- Carries one end of a driven roller in the side cover of a pool robot.
- Datum: the bearing's inner face, x = 0, outward positive.
- Axle: acetal, 15 mm across at its shoulder and 14.8 mm near its tip, reaching to x = 8.7. Its shoulder, 19 mm across, stands at x = -1.1 and runs against the bearing when the roller drifts outward.
- Seat in the cover: a blind pocket, 31.9 mm across, with a ledge 1.5 mm wide round it at x = 9.
- Load from the track: 200 N at rated torque, about 410 N at stall.
- 58 rpm, reversing, for hours at a time.
- Always wet, with fine sand. Grease isn't allowed in the pool.
- A dealer should be able to swap it by hand once the cover is off.
- 80,000 a year.

A rolling bearing would need seals against sand and chlorine. At 58 rpm a plain one, with water as its lubricant, will do. The axle is acetal, so the bearing is HDPE: two different plastics rub better than two alike.

About 7 mm of the axle bears fully. At rated torque the pressure is 200 / (15 x 7) = 1.9 MPa, and at stall about 3.9 MPa. Its life in sandy water is to be tested.

The bore is 15.3 mm at its outer end and widens to 15.5 mm at its inner end. The axle tapers the same way, so it has about 0.5 mm of play all along. The outside is 31.7 mm, so the bearing drops into its seat by hand and comes out as easily. It fills the 9 mm between datum and ledge.

The inner face is closed, 2.2 mm thick, and takes the shoulder's thrust. Behind it the ring is hollow, with two thin walls joined by six ribs of 1.6 mm. That keeps the section even, so the bore moulds round. All pockets open one way, and the tool has no slides.

The part in CadQuery (millimetres):

```python
"""Wheel bearing. A plain bearing that runs wet. It lies loose in the side cover's seat, and its closed face takes the wheel's thrust.
The brief's x is Z here, from the same inner face."""

import math
import cadquery as cq

draft = 0.5
axle_d = 15
bearing_d = 32
bearing_w = 9
bearing_play = 0.3
bearing_ribs = 6

bore, r = (axle_d + bearing_play) / 2, (bearing_d - bearing_play) / 2

bearing = (
    cq.Workplane("XZ")
    .polyline([(bore + 0.5, 0), (r, 0), (r - 0.08, bearing_w - 0.6), (r - 0.7, bearing_w), (r - 2, bearing_w), (r - 2.2, 2.2), (bore + 2.3, 2.2),
               (bore + 2.1, bearing_w), (bore, bearing_w), (bore + 0.08, 0.5)])
    .close()
    .revolve(360, (0, 0, 0), (0, 1, 0))
)

# The ribs are 1.6 wide at the tip and wider at the root.
rib_h = bearing_w - 2
grow = rib_h * math.tan(math.radians(draft))
ribs = (
    cq.Workplane("XY", origin=(0, 0, 1))
    .polarArray((bore + r) / 2, 0, 360, bearing_ribs)
    .rect(r - bore - 2 + 2 * grow, 1.6 + 2 * grow)
    .extrude(rib_h, taper=draft)
)

result = bearing.union(ribs)
```
